- Holds a loudspeaker and two touch sensors just behind a robot's chest cover.
- Datum: the speaker's axis, on the panel's rear face; x across, y up.
- Four standoffs with M3 threads meet the rear face at x = ±45, y = ±35.
- Speaker: 52 mm square flange on the rear face, 44 mm cone, 130 g, M3 screws from behind on a 42 mm square.
- Touch sensors, 16 mm wide, 24 mm high and 7 mm thick, are stuck to the front at x = ±38, y = 12. They must lie close under the cover, with no metal between.
- Over the sensors, the cover's inside is 13 mm or more ahead of the rear face.
- Dry indoor use; 20 robots a year, one panel each.

A flat plate does this job: the speaker behind, the sensors in front, the standoffs at the corners. It is laser cut from 3 mm 5052, tumbled and anodised. The thickness lets the speaker's M3 screws bite in the panel itself, one diameter deep, so there are no loose nuts behind the chest.

With the 7 mm sensors, the stack is 10 mm deep and leaves at least 3 mm to the cover.

The sound opening is 48 mm, clear of the 44 mm cone, and leaves 4 mm of metal to the speaker's threads. The sensors start 30 mm from the axis, outside the opening, so they stick to solid plate and clear the tips of the speaker's screws.

The outline is 110 × 84 mm with 5 mm corners, which leaves 5 mm or more outside the 3.4 mm standoff holes.

The model, in CadQuery:

```python
"""Speaker panel."""

import cadquery as cq

CLEAR = {2: 2.4, 3: 3.4, 4: 4.5, 5: 5.5, 6: 6.6}
SHEET = 3
COLUMN_X = 45
PANEL_SCREW_Z = (610, 680)
SPEAKER, SPEAKER_HOLES = 52, 42


panel = (
    cq.Workplane("XY")
    .rect(110, 84)
    .extrude(SHEET)
    .edges("|Z")
    .fillet(5)
    .faces(">Z")
    .workplane(origin=(0, 0, SHEET))
    .hole(SPEAKER - 4)
    .faces(">Z")
    .workplane(origin=(0, 0, SHEET))
    .rect(SPEAKER_HOLES, SPEAKER_HOLES, forConstruction=True)
    .vertices()
    .hole(3)
    .faces(">Z")
    .workplane(origin=(0, 0, SHEET))
    .rect(2 * COLUMN_X, PANEL_SCREW_Z[1] - PANEL_SCREW_Z[0], forConstruction=True)
    .vertices()
    .hole(CLEAR[3])
)

result = panel
```
